On a fire robot, a saddle carries the water cannon between two lift arms. At each end of the saddle a post of two upright plates holds the pins of the arm and of its levelling link. This is the outer plate. The lower pin is the datum.

- Second pin 290 mm straight above. Both pins run in collars with a 60 mm spigot, welded into the plate.
- Each pin is locked by a 6.35 mm keeper on the outer face, with two M10 × 20 bolts 36 mm to either side and 30 mm above the pin.
- A cross web is welded to the inner face. Its front lies 130 mm ahead, and it runs from 45 below to 680 above.
- A crane must be able to lift saddle and cannon, 360 kg, by the two posts.
- With its barrel level or higher, the cannon sweeps past above 900 mm. The barrel can dip 10° below level; the controller then keeps it off the posts.
- Jet reaction: 3.6 kN, 1,000 mm above the datum, also with arms and links raised to 45°. Outdoors, 80 a year.

The links take the jet's 3.6 kN m along their own slope. At 45° the 290 mm between pins leaves a lever of 205 mm, which gives 17.6 kN at the upper pins. Shared by four plates that is about 4.4 kN each, so strength doesn't set the thickness. The keeper bolts do: past the keeper, an M10 × 20 has 13.65 mm left, and 12.7 mm plate gives it a full thread without a nut behind.

One laser-cut S355 profile does every job. The 60.4 mm holes leave the collars 0.4 mm, so that a mandrel can line them up for welding. The front edge stands 8 mm ahead of the web, as a ledge for its weld.

Above the web the plate narrows to a rounded point about 836 mm up, below the cannon's sweep with the barrel level or higher. A dipped barrel would strike it, and only the controller prevents that. There a 36 mm eye takes a shackle, with nearly 30 mm of steel round it. It lies 18 mm ahead of the pins. The rear edge steps in from 110 to 85 mm on the way up.

The model, in CadQuery:

```python
"""Post outer."""

import cadquery as cq

T13 = 12.7
SIDES = (-1, 1)  # behind and ahead of a pin
LINK_RISE = 290
KEEPER_BOLT = (36, 30)
COLLAR_SEAT = 60
SADDLE_Y = 130
POST_LOW = -75
POST_TOP = 835

POST_PINS = [(0, 0), (0, LINK_RISE)]
KEEPER_HOLES = [(y + side * KEEPER_BOLT[0], z + KEEPER_BOLT[1]) for y, z in POST_PINS for side in SIDES]

# y, z and rounding radius of each corner
CORNERS = [
    (-110, POST_LOW, 30),
    (SADDLE_Y + 8, POST_LOW, 30),
    (SADDLE_Y + 8, 690, 40),
    (15, POST_TOP + 45, 45),
    (-85, 690, 40),
    (-85, 440, 40),
    (-110, 380, 40),
]

plate = (
    cq.Workplane("YZ", origin=(-T13 / 2, 0, 0))
    .polyline([(y, z) for y, z, r in CORNERS])
    .close()
    .pushPoints(POST_PINS)
    .circle((COLLAR_SEAT + 0.4) / 2)
    .pushPoints(KEEPER_HOLES)
    .circle(10 / 2)
    .pushPoints([(18, POST_TOP - 50)])
    .circle(36 / 2)  # lifting eye
    .extrude(T13)
)

for y, z, r in CORNERS:
    plate = plate.edges(cq.selectors.NearestToPointSelector((0, y, z))).fillet(r)

result = plate
```
